In a tensile tester's cabinet, a horizontal sheet keeps hands out of the belt drive above it. Belts are changed through a window in that sheet, and this hatch shuts the window from below.

Datum: the axis of the upright drive motor, which hangs down through the window. y runs to the rear.

- Window: x = ±138 mm, y = -34 to 235 mm.
- M4 threads in the sheet: x = ±147 mm, at y = 7 and 187 mm.
- Motor: 60 mm across its flats. Below the hatch, three sockets 20 mm wide stand out to y = 42 mm. The hatch must pass over motor and sockets with the plugs pulled and the motor in place.
- The motor's plate is slotted along y to tension the belts. All places here are for the motor in the middle of its slots; with the belts tight it can stand up to 4 mm further back.
- A partition's lip lies against the same sheet and ends at y = -43 mm.
- The sheet is bare zinc and earthed. The hatch must be earthed through it, without a wire to undo.
- Dry indoor air; no load but its own weight.
- 150 needed yearly.

The hatch has to come off with only the plugs pulled and the motor in place, so it is a flat plate with a hole that follows the motor's outline. I laser cut it from 1.21 mm galvanised sheet and leave it uncoated: zinc against zinc earths it through its screws and lap.

The plate is 312 x 285 mm. It laps the window by 18 mm at the sides, where the four screw slots need the room. At the front and rear it laps by 8 mm. At the front that leaves 1 mm to the partition's lip, so a lap of 10 mm would foul it.

The motor's opening is 64 mm square, 2 mm clear of each flat. A notch 24 mm wide runs back to y = 43 mm, so that the plate passes the sockets with 2 mm at each side and 1 mm behind. Without the notch, the motor would have to come out first.

With round screw holes, these gaps would hold only with the motor in the middle of its slots. With the motor 4 mm further back, the sockets would overlap the plate by 3 mm and the rear flat by 2 mm, so the hatch couldn't go on or come off. Its four screw holes are therefore slots of 4.5 x 8.5 mm that run 4 mm forward from the threads' places. The hatch shifts back with the motor and keeps its gaps, and still laps the window by 4 mm at the front.

The part in FreeCAD (millimetres):

```python
"""Guard flap. Shuts the guard's window; it carries no wire, and drops over the unplugged motor.

The origin lies 87 mm behind the motor's axis; z = 0 is the upper face, against the sheet.
"""

import FreeCAD as App
import Part
from FreeCAD import Vector
from math import sin, tan

PANEL = 1.21
CLEAR = {3: 3.4, 4: 4.5, 5: 5.5, 6: 6.6, 8: 9, 10: 11, 12: 13.5}
SIDES = (-1, 1)
BELT_WINDOW, HATCH_LAP, MOTOR_WAY = (138, -121, 148), (18, 8), 32  # the belts are changed through this window: half its width, front and rear
MOTOR_Y = -87
MOTOR_SOCKET_Y = 42
HATCH_SHIFT = 4  # the hatch follows the motor back, where the belts' tension puts it


def outline(corners, z=0):
    """A face through corners (u, v, radius), all of them rounded."""
    points = [Vector(u, v, z) for u, v, r in corners]
    ends, arcs = [], []
    for k, p in enumerate(points):
        a = (points[k - 1] - p).normalize()
        b = (points[(k + 1) % len(points)] - p).normalize()
        half, r = a.getAngle(b) / 2, corners[k][2]
        start, end = p + a * (r / tan(half)), p + b * (r / tan(half))
        middle = p + (a + b).normalize() * (r / sin(half) - r)
        ends.append((start, end))
        arcs.append(Part.Arc(start, middle, end).toShape())
    edges = []
    for k, arc in enumerate(arcs):
        edges += [Part.makeLine(ends[k - 1][1], ends[k][0]), arc]
    return Part.Face(Part.Wire(edges))


def mirrored(corners):
    """Half an outline, completed across u = 0."""
    return [*corners, *((-u, v, r) for u, v, r in reversed(corners))]


def block(x0, x1, y0, y1, z0, z1, r):
    corners = [(x, y, r) for x, y in ((x0, y0), (x1, y0), (x1, y1), (x0, y1))]
    return outline(corners, z0).extrude(Vector(0, 0, z1 - z0))


def slot(x, y0, y1, d, z=0):
    """A face of width d along y, with round ends about y0 and y1."""
    r = d / 2
    near = Part.Arc(Vector(x - r, y0, z), Vector(x, y0 - r, z), Vector(x + r, y0, z)).toShape()
    far = Part.Arc(Vector(x + r, y1, z), Vector(x, y1 + r, z), Vector(x - r, y1, z)).toShape()
    right = Part.makeLine(Vector(x + r, y0, z), Vector(x + r, y1, z))
    left = Part.makeLine(Vector(x - r, y1, z), Vector(x - r, y0, z))
    return Part.Face(Part.Wire([near, right, far, left]))


HATCH_HOLES = [(s * (BELT_WINDOW[0] + HATCH_LAP[0] / 2), y) for s in SIDES for y in (-80, 100)]

(x, front, rear), (side, end) = BELT_WINDOW, HATCH_LAP
way = [(MOTOR_WAY, -MOTOR_WAY, 8), (MOTOR_WAY, MOTOR_WAY, 8), (12, MOTOR_WAY, 2), (12, MOTOR_SOCKET_Y + 1, 2)]

part = block(-x - side, x + side, front - end, rear + end, -PANEL, 0, 4)
opening = outline(mirrored(way), -PANEL).extrude(Vector(0, 0, PANEL))
part = part.cut(opening.translated(Vector(0, MOTOR_Y, 0)))
for hole_x, hole_y in HATCH_HOLES:
    part = part.cut(slot(hole_x, hole_y - HATCH_SHIFT, hole_y, CLEAR[4], -PANEL).extrude(Vector(0, 0, PANEL)))

result = part
Part.show(result)
```
